Lab staff need the service connector inside a robot hand's back without using tools. This lid covers the opening. Datum: x to the thumb, y to the wrist, z up; mm.

- Seat in the cover: x −31 to −14.3, y 7 to 40.3, sunk 1.2 below the cover's skin, with a ledge 1.5 wide.
- The lid continues the skin, which is flat at z 47 for x above −18.5. Left of that it falls in a plane through x −44, z 37.5, with the edge rounded by 4. At the front left a facet through (−44, 55, 37.5), (−23, 0, 45.3) and (−42.5, −1, 37.5) cuts in.
- Two magnets, 3 × 1, lie in the cover at x −18, y 10.5 and 36.8, with their tops at z 44.9, at the foot of pockets 5.1 across.
- It must stay on in any position of the hand.
- 60 a year.

The lid is a shell 1.2 mm thick that follows three facets and a rounded edge, so its top lies flush when it rests on the ledge. Powder printing in PA12 gives that shape and the bosses below in one piece.

It has 0.2 mm of gap all round, enough to drop in without a fit by hand.

Magnets hold it, since staff must open it without tools. Two more of 3 × 1 mm are glued into bosses that reach down to z 44.9, where they meet the cover's magnets face to face. The bosses are 4.7 mm across, 0.2 mm clear of the pockets all round, so they also keep the lid from sliding off sideways.

A half-round notch of 6 mm radius in the edge at x −14.3 gives a fingernail a hold for lifting. The ledge lies under the first 1.5 mm of it. With a radius of 2 mm, the 0.5 mm left would be too narrow for a nail to get under the lid, and staff couldn't open it without a tool. At 6 mm the notch reaches 4.5 mm past the ledge, is 11.6 mm wide there, and stays clear of both bosses. The price is a gap of that size into the hand, too narrow for a fingertip to pass.

CAD program (CadQuery, mm):

```python
"""Hatch. Over the board's service header."""

import cadquery as cq

GLUE = 0.05
FRAME_TOP = 31.5
DECK = 37.5
TOP = 47
WAIST_LEFT = -44
REAR = 107
SPINE_LEFT = -18.5
SPINE_FRONT = -0.5
LEFT_FOOT = (WAIST_LEFT, -1)  # where the spine's front facets reach it
CREASE = [(WAIST_LEFT, 55, DECK), (-23, 0, 45.3), (-42.5, -1, DECK)]  # the corners of a facet in the left slope
SPINE_BLEND = 4
HATCH = (-31, -14.3, 7, 40.3)
HATCH_T = 1.2
HATCH_GAP = 0.2
HATCH_NOTCH = 12  # its diameter: it must reach well past the cover's ledge, 1.5 wide, for a nail to get under the lid
HATCH_MAGNETS, HATCH_MAGNET, MAGNET_Z, MAGNET_BOSS = [(-18, 10.5), (-18, 36.8)], (3, 1), 44.9, 4.7
MIDDLE_Y = (HATCH[2] + HATCH[3]) / 2


def cut_below(a, b, c, inset=0):
    """The plane through three corners, looking up, and set in by a wall."""
    a, b, c = cq.Vector(a), cq.Vector(b), cq.Vector(c)
    normal = (b - a).cross(c - a).normalized()
    if normal.z < 0:
        normal = normal * -1
    return cq.Plane(origin=a - normal * inset, normal=normal)


def hatch_block(bottom, top, inset=0):
    """The hatch's opening, set in on all sides, as a block between two heights."""
    return (
        cq.Workplane("XY", origin=((HATCH[0] + HATCH[1]) / 2, MIDDLE_Y, bottom))
        .rect(HATCH[1] - HATCH[0] - 2 * inset, HATCH[3] - HATCH[2] - 2 * inset)
        .extrude(top - bottom)
    )


def cover_skin(inset=0):
    """The faceted back over the hatch's opening: the spine and its left slope. With inset, what lies that far inside it."""
    left_slope = [(SPINE_LEFT, SPINE_FRONT, TOP), (SPINE_LEFT, REAR, TOP), (*LEFT_FOOT, DECK)]
    skin = hatch_block(FRAME_TOP - inset, TOP - inset)
    for corners in (left_slope, CREASE):
        skin = skin.cut(cq.Workplane(cut_below(*corners, inset)).rect(200, 200).extrude(50))
    if not inset:
        skin = skin.edges(cq.selectors.NearestToPointSelector((SPINE_LEFT, MIDDLE_Y, TOP))).fillet(SPINE_BLEND)
    return skin


hatch = hatch_block(FRAME_TOP, TOP, HATCH_GAP).intersect(cover_skin()).cut(cover_skin(HATCH_T))

magnets = cq.Workplane("XY", origin=(0, 0, MAGNET_Z)).pushPoints(HATCH_MAGNETS)
hatch = hatch.union(magnets.circle(MAGNET_BOSS / 2).extrude(HATCH_T))
hatch = hatch.cut(magnets.circle(HATCH_MAGNET[0] / 2 + GLUE).extrude(HATCH_MAGNET[1]))

notch = cq.Workplane("XY", origin=(HATCH[1], MIDDLE_Y, FRAME_TOP)).circle(HATCH_NOTCH / 2).extrude(TOP - FRAME_TOP + 1)
hatch = hatch.cut(notch)

result = hatch
```
